Two flexible lines run up a robot's upper arm and must be led past it without being gripped. The arm here is a painted tube, 88.9 mm in diameter, that mustn't be drilled.

Datum: the tube's axis is z, pointing to the elbow.

- A 34 mm corrugated conduit crosses at (−46, 62, 0).
- A 22 mm corrugated hose crosses at (−12, 75, −6).
- Both lean 25° away from the tube, toward +y, as they rise. They slide and twist as the arm moves.
- A strap on the tube's far side closes round it. Its four 2.9 × 13 tapping screws come from −y at x = ±50, z = −5 and 23, and 0.6 mm stays open between the halves.
- The load is only the lines' weight and drag. Indoors, in plain view. 300 a year.

Two rings that lean 25° from the clamp's axis would need side cores in a mould. At 300 a year I print it in PETG, which is tough enough for a clamp.

The clamp half is 62 mm long with a 2.5 mm wall, bored to the tube's 88.9 mm. Its ears are 9 mm thick, with 2.5 mm holes for the tapping screws to cut into. The 0.6 mm gap lets the screws pull the halves tight on the tube.

Each ring is 3 mm wider than its line: 37 and 25 mm. Corrugations slide through, and rounded mouths keep them from catching. The rings stand 37 mm apart and are 46 and 34 mm outside, so they run into each other and stiffen one another. A 12 mm thick web bridges the 7 mm between conduit ring and clamp.

The model, in build123d:

```python
"""Upper guide. Here z = 0 is the shoulder joint's axis; the brief's z = 0, where the conduit crosses, lies at z = 172."""

from collections import namedtuple
from build123d import *

UPPER_ARM = 425
UPPER_TUBE = (88.9, 3.2)
CONDUIT = 34
HOSE = 22
UPPER_COLLAR, UPPER_GUIDE, UPPER_GUIDE_TILT = (150, 212), (-46, 62, 172), 25
COLLAR_WALL = 2.5
COLLAR_GAP = 0.6
COLLAR_EAR = 8
COLLAR_SCREW_STEP = 14
HANGING = (Align.CENTER, Align.CENTER, Align.MAX)


def outline(points, plane=Plane.XY):
    """A closed sketch; a third number at a corner is a chamfer, a negative one a radius."""
    with BuildSketch(plane) as sketch:
        Polygon(*[p[:2] for p in points], align=None)
        for u, v, size in (p for p in points if len(p) == 3):
            corner = sketch.vertices().sort_by_distance((u, v, 0))[0]
            chamfer(corner, size) if size > 0 else fillet(corner, -size)
    return sketch.sketch


def profile(*points):
    """The half section of a round piece, as (diameter, z) corners."""
    return outline([(p[0] / 2, *p[1:]) for p in points], Plane.XZ)


Holes = namedtuple("Holes", "places d depth tap tap_depth sink ream pitch point", defaults=(0, 0, 0, False, 0, False))


def drill(*patterns):
    """Cuts hole patterns into the part that is being built."""
    for holes in patterns:
        with Locations(*[Plane(at, z_dir=-way) for at, way in holes.places]):
            Cylinder(holes.d / 2, holes.depth, align=HANGING, mode=Mode.SUBTRACT)
            if holes.sink:
                with Locations((0, 0, 1)):
                    Cone(holes.d / 2, holes.sink / 2 + 1, (holes.sink - holes.d) / 2 + 1, align=HANGING, mode=Mode.SUBTRACT)
            if holes.ream or holes.point:
                with Locations((0, 0, -holes.depth)):
                    Cone(0, holes.d / 2, 0.3 * holes.d, align=HANGING, mode=Mode.SUBTRACT)
            if holes.tap:
                Cylinder(holes.tap / 2, holes.tap_depth, align=HANGING, mode=Mode.SUBTRACT)


def collar_screws(d, span):
    return [(side * (d / 2 + COLLAR_WALL + COLLAR_EAR / 2 - 1), (span[0] + span[1]) / 2 + step) for side in (-1, 1) for step in (-COLLAR_SCREW_STEP, COLLAR_SCREW_STEP)]


def collar_half(d, span, side):
    """Half a sleeve with two ears. The strap (side -1) takes the screws' heads, the other half their threads."""
    reach = 9 if side > 0 else 4
    with BuildPart() as part:
        with BuildSketch(Plane.XY.offset(span[0])):
            Circle(d / 2 + COLLAR_WALL)
        extrude(amount=span[1] - span[0])
        fillet(part.edges().filter_by(GeomType.CIRCLE), 1.2)
        with BuildSketch(Plane.XZ):
            with Locations((0, (span[0] + span[1]) / 2)):
                RectangleRounded(d + 2 * (COLLAR_WALL + COLLAR_EAR), 2 * COLLAR_SCREW_STEP + 11, 5)
        extrude(amount=reach + COLLAR_GAP / 2, both=True)
        Cylinder(d / 2, 2 * span[1] + 2, mode=Mode.SUBTRACT)
        split(bisect_by=Plane((0, side * COLLAR_GAP / 2, 0), z_dir=(0, side, 0)), keep=Keep.TOP)
        mouths = [(Vector(x, 0, z), Vector(0, side, 0)) for x, z in collar_screws(d, span)]
        drill(Holes(mouths, 2.5 if side > 0 else 3.2, 12))
        if side < 0:
            drill(Holes([(at + way * (reach + COLLAR_GAP / 2), way) for at, way in mouths], 6.2, 25))
    return part.part


UPPER_RING = Pos(UPPER_GUIDE) * Rot(-UPPER_GUIDE_TILT, 0, 0)
UPPER_HOSE_RING = UPPER_RING * Pos(34, 14, 0)


def guide_ring(bore, length):
    with BuildPart() as part:
        revolve(profile((bore, -length / 2, -1.5), (bore + 9, -length / 2, -2), (bore + 9, length / 2, -2), (bore, length / 2, -1.5)))
    return part.part


with BuildPart() as part:
    add(collar_half(UPPER_TUBE[0], UPPER_COLLAR, 1))
    with BuildPart():
        with Locations(UPPER_RING):
            with Locations(Rot(0, 0, 37) * Pos(4, -22, 0)):
                Box(26, 30, 12)
            Cylinder(CONDUIT / 2 + 3, 30, mode=Mode.SUBTRACT)
        with Locations(UPPER_HOSE_RING):
            Cylinder(HOSE / 2 + 3, 30, mode=Mode.SUBTRACT)
        Cylinder(UPPER_TUBE[0] / 2 + 1, 2 * UPPER_ARM, mode=Mode.SUBTRACT)
    with Locations(UPPER_RING):
        add(guide_ring(CONDUIT + 3, 16))
    with Locations(UPPER_HOSE_RING):
        add(guide_ring(HOSE + 3, 14))

result = part.part
```
